The front door of a narrow placing module has a window over the feeders. This part closes it, so that no hand can reach the moving head.

Heights are from the door's lower edge.

- The door is 2 mm sheet, flat over a width of 300 mm.
- Its window is 238 mm wide and reaches from 94 to 208 mm, with corners of 6 mm radius.
- A straight trim strip lies across the door above the window, its underside at 218 mm. The part's top edge meets it.
- A door pull ends at 51 mm.
- The door is swung up by hand many times a day. People lean on it and push at the window from outside.
- Indoor use, 15 to 30 °C.
- Needed: 600 a year.

A push from outside is the load to think of, so the pane goes on the door's front, where a push presses it against the sheet instead of off it.

It is 258 x 134 mm and overlaps the window by 10 mm on every side. That rim takes the bonding tape, and no screw holes are needed that could start cracks. The top corners are square, because the edge butts against the trim strip along its whole length. The free lower corners are rounded to 10 mm, so that they don't catch a sleeve or start to peel.

I choose polycarbonate, 2 mm thick and dark: it bends under a knock where acrylic would splinter, and this pane is a guard. A router cuts the flat outline from sheet, which needs no tool of its own.

The model, in build123d:

```python
"""Narrow door pane. z is measured from the floor, and the door's lower edge lies at z = 925. The door's front face is y = 0."""

from build123d import *

UP = (0, 0, 1)
BACK = (0, 1, 0)
RIGHT = (1, 0, 0)
NARROW = 325
MODULE_GAP = 5
PANE_Z = (1009, 1143)
PANE_INSET = 31


def skin_half(size):
    return (size - MODULE_GAP) / 2


def outline(*corners):
    """A closed sketch through (u, v) or (u, v, corner radius)."""
    with BuildSketch(mode=Mode.PRIVATE) as sketch:
        Polygon(*[c[:2] for c in corners], align=None)
        for u, v, radius in (c for c in corners if len(c) > 2 and c[2]):
            fillet(sketch.vertices().sort_by_distance((u, v, 0))[0], radius)
    return sketch.sketch


def prism(axis, span, *sketches, mode=Mode.ADD):
    """Extrudes sketches over a span of an axis. Their (u, v) are (y, z) for X, (x, z) for Y and (x, y) for Z."""
    plane, way = {"X": (Plane.YZ, RIGHT), "Y": (Plane.XZ, BACK), "Z": (Plane.XY, UP)}[axis]
    start = Pos(Vector(way) * min(span)) * plane.location
    extrude([start * face for sketch in sketches for face in sketch.faces()], abs(span[1] - span[0]), dir=way, mode=mode)


def door_pane_outline(size):
    half, (low, top) = skin_half(size) - PANE_INSET, PANE_Z
    return outline((-half, low, 10), (half, low, 10), (half, top), (-half, top))


size = NARROW

with BuildPart() as part:
    prism("Y", (-2, 0), door_pane_outline(size))

result = part.part
```
